One bay of a raised service deck has to carry a control cabinet. Design the floor of that bay.

Use the bay's centre as datum, x along the deck and y towards its back edge. Joists 60 mm wide run in y, centred at x = ±625; the floors of the next bays take the other half of each. The bay is 1,560 mm deep, and a 60 mm edge beam lies under its back edge. The front edge is free.

The cabinet weighs about 230 kg. Its base is stiff, 880 × 595 mm, centred on x = 85, y = 392. It is held by M8 bolts at x = −295 and 465, y = 190 and 530, with nuts from below. People walk round it, and the deck moves at up to 1 m/s. Twelve a year.

The worry is a heavy cabinet between joists, on thin plate. But the cabinet's base is stiff and bridges most of the bay: its left edge ends 240 mm from the joist's edge and its right edge 70 mm from the other. The plate only has to carry the load across those two strips.

On the left, 2.26 kN × 510/1,190 = 0.97 kN acts over 240 mm, or 232 N·m. Across the base's 595 mm, plate 5 mm thick has 2,480 mm³ and sees 94 MPa. S235 takes that.

So the bay is a flat plate, 1,250 × 1,560 × 5 mm, that ends on the middle of each joist and is welded there. The cabinet needs no ribs under it. A person in front of it stands on a free span of 1,190 mm, though, where bare 5 mm plate sags too much. Under 1.5 kN at mid-span, all 875 mm of plate in front of the cabinet, held rigidly at both joists, would bend by 7 mm, and the free edge bends further; a walkway is allowed 1/200 of its span, here 6 mm. So the plate has three flats, 50 × 6 mm, on edge under it at y = −750, −340 and 70, from joist to joist and welded to plate and joists. Together with 100 mm of the plate, one such flat bends by 1.2 mm under that load. Between two flats the plate, with a bending stiffness of 2.4 kN·m, spans 410 mm and gives by 0.017 × 1.5 kN × (410 mm)² / 2.4 kN·m = 1.8 mm more, so the floor stays within 3 mm. Four 9 mm holes match the cabinet's bolts. They lie off centre, which makes the plate handed: it must go down with the holes towards the back edge and the right face up. The flats see to both, if they are welded to the right face: turned round, the front one would land on the edge beam. The outline is laser-cut and the holes are drilled in a jig. Then the flats are welded on, 2 mm short of each joist so that the plate drops in, and their ends are welded to the joists once it lies in place.

CAD program (CadQuery, mm):

```python
"""Cabinet deck plate."""

import cadquery as cq


def grid(xs, ys):
    return [(x, y) for x in xs for y in ys]


def spaced(pitch, count, middle=0.0):
    return [middle + pitch * (k - (count - 1) / 2) for k in range(count)]


CLEAR = {3: 3.4, 4: 4.5, 5: 5.5, 6: 6.6, 8: 9, 10: 11, 12: 13.5, 16: 17.5, 20: 22, 24: 26}
DECK_SHEET = 5
GIRDER = (500, 750)
DECK = (1250, 1560)
JOIST = (60, 120, 5)
JOIST_PLATE = (110, 220, 10)
CABINET_AT = (-3040, 1420)
CABINET_BOLTS = grid(spaced(760, 2), (60, 400))
FLAT, FLATS_Y, FLAT_GAP = (50, 6), spaced(410, 3, -340), 2  # on edge under the floor in front of the cabinet; the gap to each joist is closed by the weld

DECKS = spaced(DECK[0], 8)  # the middles of the deck's eight bays, from the deck's own middle; this floor lies in the second
DECK_Y = GIRDER[0] + JOIST_PLATE[2] + DECK[1] / 2

result = (
    cq.Workplane("XY")
    .rect(*DECK)
    .pushPoints([(CABINET_AT[0] + x - DECKS[1], CABINET_AT[1] + y - DECK_Y) for x, y in CABINET_BOLTS])
    .circle(CLEAR[8] / 2)
    .extrude(DECK_SHEET)
    .pushPoints([(0, y) for y in FLATS_Y])
    .rect(DECK[0] - JOIST[0] - 2 * FLAT_GAP, FLAT[1])
    .extrude(-FLAT[0])
)
```
